An arch over our forklift carries the control box, lamps and lidar. Its lowest length on each side is yours: 400 a year, preferably one part for left and right.

Heights are from the leg's foot, y from its centre line, positive towards the mast. It stands against the outside of a 10 mm side plate with M10 threads at y ±50, heights 22 and 115. The next length joins on at 530 mm, measured on the leg's centre line, and leans inwards by 43°. The leg may stand out 60 mm from the plate.

About ten cables, up to 9 mm thick, run from the body into the control box and should be out of sight. They leave either plate through a 32 mm hole at y -20, height 65. A cover sheet, 148 mm wide, goes on the outside with M4 screws at y ±64, heights 45 and 502. Reckon with a 250 N sideways shove per leg, 1210 mm up.

Hiding the cables asks for a hollow leg, so it is S235 box section, 160 x 40 mm with a 4 mm wall. It stands out only 40 mm and still gives the cables a channel 32 mm deep. The shove bends it the weak way; at the upper screw holes that gives 250 × 1095 / 16,500 = 17 MPa.

The foot is sawn square. The top is mitred at 21.5°, half of the 43° bend, so that it meets the next length of the same section edge to edge.

The M10 screws must clamp the inner wall only, or they would crush the box. The inner wall therefore has 11 mm holes, and the outer wall has 22 mm holes through which screw heads, 20 mm washers and the key pass. The cover sheet hides them.

The left leg is the same piece turned half round, which would put a single cable hole on the wrong side. So there are two 32 mm holes, at y -20 and 20. All holes are drilled in a jig.

The part in FreeCAD (millimetres):

```python
"""Lower leg."""

import math
import FreeCAD as App
import Part
from FreeCAD import Vector


def grid(us, vs):
    return [(u, v) for u in us for v in vs]


RIGHT = Vector(1, 0, 0)
CLEAR = {3: 3.4, 4: 4.5, 5: 5.5, 6: 6.6, 8: 9, 10: 11, 12: 13.5, 16: 17.5, 20: 22}
BODY_HALF = 416
CABLE_HOLE = 32
GANTRY_BOX = (160, 40, 4, 6)
LEG_X, UPPER_X = BODY_HALF + GANTRY_BOX[1] / 2, 380
GANTRY_PATH = [(LEG_X, 920), (LEG_X, 1450), (UPPER_X, 1510), (UPPER_X, 1975), (245, 2130), (-245, 2130), (-UPPER_X, 1975)]
LEG_SCREWS, LEG_CABLES, KEY_HOLE = grid((-50, 50), (942, 1035)), grid((-20, 20), (985,)), 22  # under the leg covers
LOWER_COVER_SCREWS = grid((-64, 64), (965, 1422))


def rounded_bar(width, depth, radius, z, length):
    """A bar along z from the given height, centred on the z axis, with round long edges."""
    bar = Part.makeBox(width, depth, length, Vector(-width / 2, -depth / 2, z))
    upright = [e for e in bar.Edges if abs(e.Vertexes[0].Z - e.Vertexes[-1].Z) > length / 2]
    return bar.makeFillet(radius, upright)


def holes(k, side, spots, diameter):
    """Cylinders through the outer or inner wall of an upright member, with heights counted from the floor."""
    _, thickness, wall, _ = GANTRY_BOX
    x = side * (thickness - wall) / 2 - wall
    return [Part.makeCylinder(diameter / 2, 2 * wall, Vector(x, y, z - GANTRY_PATH[k][1]), RIGHT) for y, z in spots]


def gantry_member(k):
    """Length, lean from upright and the two mitres of one member of the gantry."""
    leans = [math.degrees(math.atan2(b[0] - a[0], b[1] - a[1])) for a, b in zip(GANTRY_PATH, GANTRY_PATH[1:])]
    return math.dist(*GANTRY_PATH[k:k + 2]), leans[k], (leans[k] - leans[max(k - 1, 0)]) / 2, (leans[k] - leans[k + 1]) / 2


def mitred(k):
    """Box section along z from 0, mitred at both ends."""
    depth, thickness, wall, corner = GANTRY_BOX
    length, _, start, end = gantry_member(k)
    outer = rounded_bar(thickness, depth, corner, -thickness, length + 2 * thickness)
    inner = rounded_bar(thickness - 2 * wall, depth - 2 * wall, corner - wall, -thickness, length + 2 * thickness)
    rise = lambda angle, side: side * thickness * math.tan(math.radians(angle))
    corners = [(thickness, rise(start, 1)), (thickness, length + rise(end, 1)), (-thickness, length + rise(end, -1)), (-thickness, rise(start, -1))]
    points = [Vector(x, -depth, z) for x, z in corners]
    mitres = Part.Face(Part.makePolygon(points + points[:1])).extrude(Vector(0, 2 * depth, 0))
    return outer.cut(inner).common(mitres)


leg = mitred(0).cut(
    holes(0, 1, LEG_SCREWS, KEY_HOLE)
    + holes(0, 1, LOWER_COVER_SCREWS, 4)
    + holes(0, -1, LEG_SCREWS, CLEAR[10])
    + holes(0, -1, LEG_CABLES, CABLE_HOLE)
)

result = leg
Part.show(result)
```
